The hood closes front, top and upper rear edge of a benchtop winder's cabinet. Measure x from the left wall's outside, y from the front, z from the bench.

- Welded between two side walls 306 mm apart, and to the floor. Their outline rises upright from z 25 to 81, leans back 14.5° to z 275, then runs level.
- Rear cover and gland plate lie against y 298.5, with M4 screws at x 20, 110, 200 and 290, z 262.5.
- Front cover 266 × 158 on the slope, centred at x 155, 98.5 up from the knee; M4 screws on 249 × 142. An 84 mm brake and a hand must pass behind it.
- Control strip 180 × 43 centred at x 196.5, z 51.5; M4 screws on 168 × 27. Behind it stand five devices 34 apart, with nuts up to 21 across.
- Emergency switch, 22 mm size, at x 54, z 56.
- A 4 kg controller stands on top.
- Indoor use; 500 a year, without costly tooling.

One sheet can make front, slope, top and rear lip, which leaves seams only along the walls and floor. I take 2 mm DC01, laser-cut and folded three times with a 2 mm inside radius, then welded and powder coated. At 500 a year this needs no tool of its own.

The rear edge turns down 20 mm to give the rear cover's upper screws a lip. An M4 thread in 2 mm of sheet would have fewer than three turns, so every cover screw gets a 5.4 mm hole for a clinch nut.

The slope has a window of 232 × 126 mm. The 84 mm brake passes easily, and a rim stays all round for the cover and its nuts. The strip's window is 158 × 28 mm: the five devices span 4 × 34 + 21 = 157 mm. A 22.5 mm hole takes the emergency switch.

CAD program (OpenSCAD, mm):

```openscad
// Cabinet hood.

$fn = 96;
eps = 0.01;

CLINCH_HOLE = 5.4;
CAB_W = 310;
CAB_D = 300;
CAB_H = 250;
CAB_T = 2;
COVER_T = 1.5;
FOOT_H = 25;
MID_X = CAB_W / 2;
INNER_W = CAB_W - 2 * CAB_T;
TOP_Z = FOOT_H + CAB_H;
KNEE_Z = 81;
SLOPE = 14.5;
BROW_Y = (TOP_Z - KNEE_Z) * tan(SLOPE);
REAR_Y = CAB_D - COVER_T;
LIP = 20;  // lips for the rear cover
FRONT_COVER_UP = 98.5;
FRONT_HOLES = corners(249, 142);
FRONT_WINDOW = [232, 126];
STRIP_AT = [196.5, 51.5];
STRIP_HOLES = corners(168, 27);
STRIP_WINDOW = [158, 28];
STOP_AT = [54, 56];
REAR_Z = FOOT_H + CAB_H / 2;
LIP_V = 112.5;
LIP_U = 135;
REAR_HOLES = [[-LIP_U, LIP_V], [LIP_U, LIP_V]];
GLAND_PLATE_HOLES = [[-45, LIP_V], [45, LIP_V]];

function corners(w, h) = [for (j = [-1, 1], i = [-1, 1]) [i * w / 2, j * h / 2]];

// Upright seat that faces the front, at [x, z]
module forward(y, at) {
    translate([at.x, y, at.y]) rotate([90, 0, 0]) children();
}

module on_slope() {
    translate([MID_X, FRONT_COVER_UP * sin(SLOPE), KNEE_Z + FRONT_COVER_UP * cos(SLOPE)])
        rotate([90 - SLOPE, 0, 0])
            children();
}

// Cuts a 2D shape through the sheet below the seat
module pierce() {
    translate([0, 0, -CAB_T - eps])
        linear_extrude(CAB_T + 2 * eps)
            children();
}

module holes(places, d) {
    for (p = places) translate(p) circle(d = d);
}

module window(size, r = 8) {
    offset(r = r) square([size.x - 2 * r, size.y - 2 * r], center = true);
}

module round_corners(r) {
    offset(r = r) offset(delta = -r) children();
}

// Outer faces of the hood, carried down to the bench and closed there
module outline() {
    polygon([[REAR_Y, 0], [REAR_Y, TOP_Z], [BROW_Y, TOP_Z], [0, KNEE_Z], [0, 0]]);
}

// Section of bent sheet, inside radius CAB_T
module folded() {
    difference() {
        round_corners(2 * CAB_T) outline();
        round_corners(CAB_T) offset(delta = -CAB_T) outline();
        // lower edge of the front
        translate([-1, -1]) square([CAB_D + 2, FOOT_H + 1]);
        // lower edge of the rear lip
        translate([REAR_Y - 2 * CAB_T, -1]) square([4 * CAB_T, TOP_Z - LIP + 1]);
    }
}

module hood() {
    difference() {
        translate([CAB_T, 0, 0])
            rotate([90, 0, 90])
                linear_extrude(INNER_W)
                    folded();

        on_slope() pierce() {
            window(FRONT_WINDOW);
            holes(FRONT_HOLES, CLINCH_HOLE);
        }
        forward(0, STRIP_AT) pierce() {
            window(STRIP_WINDOW);
            holes(STRIP_HOLES, CLINCH_HOLE);
        }
        forward(0, STOP_AT) pierce() circle(d = 22.5);  // 22 hole
        forward(REAR_Y - CAB_T, [MID_X, REAR_Z]) pierce()
            holes(concat(REAR_HOLES, GLAND_PLATE_HOLES), CLINCH_HOLE);
    }
}

hood();
```
